- Closes the gap between a lift-out dust bin and the suction chute of a floor robot, so that dust and damp stay out of the housing.
- Datum: robot's centre; x across, y forward.
- Chute: its opening spans x ±30 and y 40 to 50. The front edge is an arc of radius 130 about y −80; corners are 2 mm. The rim is about 1.4 mm wide.
- The bin's flat underside stands 2.7 mm above the rim. Its front edge is at y 53.2.
- The bin's nozzle passes down through the opening: 49 x 7 mm, centred at y 44.2.
- The bin is lifted out and put back at every emptying. The seal may push it up with no more than 2 N.
- 200,000 a year.

The seal may push the bin up with only 2 N, so it has to close on very little force. Soft open-cell foam 4 mm thick is squeezed to 2.7 mm, about a third. At an assumed 5 kPa on some 190 mm² of rim, that is about 1 N.

The hole follows the chute's opening, 0.1 mm smaller all round, and clears the nozzle. The outline is 3.8 mm larger than the opening, so the narrow rim still lands on foam when the bin sits a little off. It is shifted 0.6 mm to the rear, because the bin's underside ends at y 53.2 and foam beyond that would catch on the way in.

The shape is flat with one thickness, so it is die-cut from adhesive-backed sheet. Stuck to the bin, it comes out with it and can be wiped.

CAD program (OpenSCAD, mm):

```openscad
// Inlet seal. Drawn at its free thickness.

$fn = 96;

SLOT_HALF = 30;
SLOT_Y = [40, 50];
SLOT_ARC_Y = -80;
SEAL_T = 4;
eps = 0.01;

module slot_plan(grow) {
    r = 2 + grow;
    offset(r = r) offset(delta = -r)
        intersection() {
            translate([0, SLOT_ARC_Y])
                circle(r = SLOT_Y[1] + grow - SLOT_ARC_Y, $fn = 720);
            translate([-(SLOT_HALF + grow), SLOT_Y[0] - grow])
                square([2 * (SLOT_HALF + grow), 30]);
        }
}

module seal() {
    difference() {
        translate([0, -0.6, 0])
            linear_extrude(height = SEAL_T)
                slot_plan(3.8);
        translate([0, 0, -eps])
            linear_extrude(height = SEAL_T + 2 * eps)
                slot_plan(-0.1);
    }
}

seal();
```
